- An incubator door folds down on two pins at its lower edge. This part holds one pin to the cabinet. Two a door, three doors a machine: 2,400 a year.
- Datum: the pin's axis, level and parallel to the cabinet's front. The front frame, 2 mm stainless 304, has its face 10 mm behind the axis.
- The pin is an M6 screw with a 6 mm shank. It reaches 35.7 mm past this part's inner end, and its lock nut needs 8 mm.
- The door's arm turns on the pin, its middle 3.5 mm from the inner end. Disc springs press arm and part together with 650 N.
- Above and in front, the swinging door sweeps everything beyond 9 mm from the axis.
- Worst load, with a user leaning on the open door: 590 N from the door's stop plus 210 N of spring pull, 800 N rearward, and about 370 N down.
- Both pins must lie on one line. Spills and 70% ethanol reach it.

The pin is loaded beyond the end of its support, and the door passes close by. So the block is long along the pin and small across it: 24 × 16 × 12 mm, sawn from 304 bar, the same steel as the frame it is welded to.

- **Length:** the resultant is √(800² + 370²) = 880 N, 15.5 mm from the block's middle. The peak pressure in the bore is 880 / (6 × 24) × (1 + 6 × 15.5 / 24) = 30 MPa, low for 304. The screw still has thread for its whole nut.
- **Section:** the block reaches 6 mm above, below and in front of the axis. Its front corner is then 8.5 mm from the axis, inside the door's 9 mm sweep, with about 3 mm of steel round the bore.
- **Bore:** 6.1 mm, a close fit on the shank. Both blocks are reamed in line after welding, because welding would pull finished bores out of line.

The part in OpenSCAD (millimetres):

```openscad
// Hinge block.

$fn = 96;

SKIN = 1;
HINGE_Y = -9;
BLOCK_L = 24;
BLOCK_H = 12;
BLOCK_Y = -15;
BLOCK_BORE = 6.1;

difference() {
    translate([-BLOCK_L / 2, BLOCK_Y - HINGE_Y, -BLOCK_H / 2])
        cube([BLOCK_L, SKIN - BLOCK_Y, BLOCK_H]);

    rotate([90, 0, 90])
        cylinder(d = BLOCK_BORE, h = 2 * BLOCK_L, center = true);
}
```
